Between an artificial hand's 50 mm flange and the notched ring of the forearm, 14 mm behind it, sits a spacer that turns with the hand and houses the wrist's lock button. Distances here run back from the flange and out from the wrist's axis. A fixed bush of 25.5 mm diameter passes through the middle. The button is 9.7 mm thick and 11 mm wide, with 14.4 mm wide ears between 18 and 20.5 mm radius; it moves 3.7 mm inward on a 3 mm spring, and its 3 mm pin reaches back into the ring at 20.5 mm radius. Four M3 x 20 cap screws at 19.5 mm radius, 45° off the button, run forward into nuts that end 14.4 mm beyond the flange's rear face. The lock holds 3 N m, and sweat gets in. Yearly need: 150.

Stepped pocket, slot and deep screw seats in one small ring suit powder-printed PA12, which needs no tool at 150 a year and doesn't corrode.

The band is 50 mm across, like the flange, and 13.7 mm long, which leaves 0.3 mm to the ring that it turns against. Its 26 mm bore clears the bush.

The pocket opens toward the flange, so the button drops in before the stack is closed. It is 15 mm wide up to 20.5 mm radius and 11.5 mm beyond, and that step keeps the ears in. Its inner wall, at 14.3 mm, carries the spring and ends the 3.7 mm stroke.

The pin passes a 3.4 mm floor through a slot 3.3 mm wide. At 3 N m the pin carries 146 N, and the slot's flank steadies it close to the ring. Screw seats 8.3 mm deep sink the heads clear of the ring and leave 5.4 mm under them. Three 9 mm holes save weight.

The model, in FreeCAD:

```python
"""Wrist band. Z runs along the wrist's axis toward the hand, with the flange's rear face at z = -8; the button lies toward +X."""

import math
import FreeCAD as App
import Part
from FreeCAD import Vector

WRIST_D = 50
RING_X = -39
RING_LENGTH = 17
RING_BORE = 25.5
BOLT_R = 19.5
LIGHTENING_D = 9
LIGHTENING_R = 19
BAND_PLAY = 0.3
FLANGE_THICK = 8
LOCK_R = 20.5
LOCK_STROKE = 3.7
BUTTON_R = (18, 29.5)
BUTTON_WIDTH = 11
BUTTON_EARS = 14.4
BUTTON_X = (-18, -8.3)
BAND_X, BAND_SEAT_X = RING_X + RING_LENGTH + BAND_PLAY, -13.4
PIN_D = 3
FAR = 300
ALL = (-FAR, FAR)


def about(size, middle=0):
    return middle - size / 2, middle + size / 2


def polar(radius, angle):
    return radius * math.cos(math.radians(angle)), radius * math.sin(math.radians(angle))


def four(radius, first=45):
    return [polar(radius, first + 90 * k) for k in range(4)]


def slab(xs, ys, zs):
    return Part.makeBox(xs[1] - xs[0], ys[1] - ys[0], zs[1] - zs[0], Vector(xs[0], ys[0], zs[0]))


def rounds(d, zs, spots):
    return [Part.makeCylinder(d / 2, zs[1] - zs[0], Vector(x, y, zs[0])) for x, y in spots]


def oblong(size, zs, at=(0, 0)):
    r = size[1] / 2
    x0, x1 = about(size[0] - size[1], at[0])
    y, z = at[1], zs[0]
    outline = Part.Wire([
        Part.LineSegment(Vector(x0, y - r, z), Vector(x1, y - r, z)).toShape(),
        Part.Arc(Vector(x1, y - r, z), Vector(x1 + r, y, z), Vector(x1, y + r, z)).toShape(),
        Part.LineSegment(Vector(x1, y + r, z), Vector(x0, y + r, z)).toShape(),
        Part.Arc(Vector(x0, y + r, z), Vector(x0 - r, y, z), Vector(x0, y - r, z)).toShape(),
    ])
    return Part.Face(outline).extrude(Vector(0, 0, zs[1] - zs[0]))


def turned(profile):
    """Revolves the corners (radius, z) about the Z axis."""
    corners = [Vector(r, 0, z) for r, z in profile]
    outline = Part.makePolygon(corners + corners[:1])
    return Part.Face(outline).revolve(Vector(0, 0, 0), Vector(0, 0, 1), 360)


def plain(d, z0, z1, edge):
    """The corners of a cylinder with both edges broken; a negative edge for a bore."""
    return [(d / 2 - edge, z0), (d / 2, z0 + abs(edge)), (d / 2, z1 - abs(edge)), (d / 2 - edge, z1)]


LIGHTENING_HOLES = four(LIGHTENING_R, 0)[1:]

pocket = (BUTTON_X[0] - 0.3, -FLANGE_THICK)
band = turned(plain(WRIST_D, BAND_X, -FLANGE_THICK, 0.4) + plain(RING_BORE + 0.5, BAND_X, -FLANGE_THICK, -0.2)[::-1])
band = band.cut(slab((BUTTON_R[0] - LOCK_STROKE, LOCK_R), about(BUTTON_EARS + 0.6), pocket))
band = band.cut(slab((LOCK_R, WRIST_D), about(BUTTON_WIDTH + 0.5), pocket))
band = band.cut(oblong((LOCK_STROKE + PIN_D + 1, PIN_D + 0.3), (BAND_X, pocket[0]), at=(LOCK_R - LOCK_STROKE / 2, 0)))
for hole in (
    rounds(3.4, ALL, four(BOLT_R))
    + rounds(LIGHTENING_D, ALL, LIGHTENING_HOLES)
    + rounds(6.2, (BAND_X, BAND_SEAT_X), four(BOLT_R))
):
    band = band.cut(hole)

result = band.removeSplitter()
Part.show(result)
```
